Each phase of a 480 V switchboard has a horizontal main bus bar and, in front of it, a vertical riser to the feeder breakers. This piece joins the two electrically and mechanically.

The faces to be joined are 40 mm apart. The riser is copper, 50 mm wide and 30 mm thick, and the joint to it is permanent. The bus bar is 100 mm high and 30 mm thick, with two 13.5 mm holes on the riser's centre line, 25 mm above and below the bar's middle. The bar ends 20 mm beyond that centre line. It must be removable, and a spanner reaches it from the rear only.

Current is 3200 A continuous and 65 kA in a fault; bus temperature may rise 65 K. Three per lineup, 360 a year.

Resistance and rear-only access decide this piece. I use a solid block of ETP copper, the same metal as both bars, sawn from 50 × 40 mm stock to a length of 100 mm. It fills the whole overlap of riser and bus.

The bar stops 5 mm short of the block's edge, so the two meet over 45 × 100 mm. Less the bar's two 13.5 mm holes, the joint face is 4500 − 286 = 4214 mm², so 3200 A gives 0.76 A/mm², against 1.07 A/mm² in the bus bar. The block therefore adds less heat than the bars.

Two M12 threads go right through, at 50 mm pitch. The bus bolts screw in from behind, and nobody has to hold a nut in front. A 60 mm bolt through the 30 mm bar engages 30 mm of copper thread, which makes up for the soft metal.

The front face is silver-brazed to the riser. The two are then silver-plated together, so the bolted face stays low in resistance.

The model, in FreeCAD:

```python
"""Feeder spacer."""

import FreeCAD as App
import Part
from FreeCAD import Vector

BAR_H = 100
RISER_Y = 810
BUS_Y = 880
BUS_T = 30
BOLT_SPAN = 50
FEEDER_RISER_W = 50

width = FEEDER_RISER_W
depth = BUS_Y - RISER_Y - BUS_T

spacer = Part.makeBox(width, depth, BAR_H, Vector(-width / 2, -depth, -BAR_H / 2))
holes = [
    Part.makeCylinder(12 / 2, depth + 2, Vector(0, -depth - 1, z), Vector(0, 1, 0))
    for z in (-BOLT_SPAN / 2, BOLT_SPAN / 2)
]

result = spacer.cut(holes)
Part.show(result)
```
